Job: connect a pair of robot rods to the edge of the moving platform.

From the middle of the part, z along it:

- Two rod-end balls on the z axis, inner faces at z = ±39.5, centres at ±52.5. Each is held by an M8 screw that enters 14 mm. The 30 mm eyes round them tilt up to 39 degrees.
- A flat aluminium platform plate, parallel to the axis and 12 mm from it. It covers at least z = ±19 and may be drilled to suit. On half of the bars it lies above, on the rest below.
- Peak load 1 kN on each ball. The two rods also twist the part against the plate with a reversing 48 N m, and it must not creep.

It flies at 5 g, so keep it light. 240 a year.

Strong, light and mostly round: I turn it from 7075-T6 bar and then mill two flats. The body is 34 mm in diameter and 56 mm long. The flats are 24 mm apart, so either one sets the plate 12 mm from the ball axis.

The ends taper from 18 to 14 mm to clear the tilting eyes and carry M8 threads 17 mm deep. At the end face, 1 kN × 13 mm on a 14 mm section with its 8 mm hole gives 54 MPa.

Creep is the harder problem. Four M5 screws on a 14 × 24 mm pattern clamp the plate by friction: 4 × 8.6 kN × 0.15 × 13.9 mm = 72 N m, against 48. Their threads go right through, so the plate can sit on either side. Two 4 mm dowels between them only set the position.

The model, in CadQuery:

```python
"""Joint bar."""

import math
import cadquery as cq

ROD_GAP = 105  # between the two balls of a pair
PRESS = 0.02  # holes for dowels, bushes and bearing rings are so much under size
PITCH = {3: 0.5, 4: 0.7, 5: 0.8, 6: 1, 8: 1.25, 10: 1.5, 12: 1.75, 16: 2}
TAP_DRILL = {3: 2.5, 4: 3.3, 5: 4.2, 6: 5, 8: 6.8, 10: 8.5, 12: 10.2, 16: 14}
PIN_END = 14
BALL_W = 26
BALL_BORE = 8
PIN_HALF, PIN_TAP = (ROD_GAP - BALL_W) / 2, 17
BAR_D, BAR_HALF, BAR_CONE, BAR_T = 34, 28, 18, 24
BAR_PATTERN = (14, 24)  # four screws, across and along the bar, hold it by friction against the couple of its two rods
BAR_DOWEL, PLATE_DOWEL = 7, 4  # the dowels' half spacing and size


def revolved(corners):
    """A round piece about Z from the corners (diameter, z) of its outline."""
    points = [(d / 2, z) for d, z in corners]
    return cq.Workplane("XZ").polyline(points).close().revolve(360, (0, 0), (0, 1))


def drill_point(d):
    return d / 2 / math.tan(math.radians(70))


def tap_drill_depth(d, depth):
    return depth + 3 * PITCH[d]


def tapped_hole(d, depth):
    """What a tapped hole takes away, down from z = 0, with the drill's point."""
    drill, bottom = TAP_DRILL[d], tap_drill_depth(d, depth)
    return revolved([(0, 0), (d, 0), (d, -depth), (drill, -depth), (drill, -bottom), (0, -bottom - drill_point(drill))])


BAR_OUTSIDE = [(0, -PIN_HALF), (PIN_END, -PIN_HALF), (BAR_CONE, -BAR_HALF), (BAR_D, -BAR_HALF), (BAR_D, BAR_HALF), (BAR_CONE, BAR_HALF), (PIN_END, PIN_HALF), (0, PIN_HALF)]

pin_hole = tapped_hole(BALL_BORE, PIN_TAP).translate((0, 0, PIN_HALF))
screw_holes = cq.Workplane("XZ").rarray(*BAR_PATTERN, 2, 2).circle(5 / 2).extrude(BAR_T, both=True)  # tapped M5
dowel_holes = (
    cq.Workplane("XZ")
    .pushPoints([(-BAR_DOWEL, 0), (BAR_DOWEL, 0)])
    .circle((PLATE_DOWEL - PRESS) / 2)
    .extrude(BAR_T, both=True)
)

result = (
    revolved(BAR_OUTSIDE)
    .edges(cq.selectors.RadiusNthSelector(-1))
    .chamfer(2)
    .intersect(cq.Workplane("XY").box(2 * BAR_D, BAR_T, 2 * PIN_HALF))
    .cut(pin_hole)
    .cut(pin_hole.mirror("XY"))
    .cut(screw_holes)
    .cut(dowel_holes)
)
```
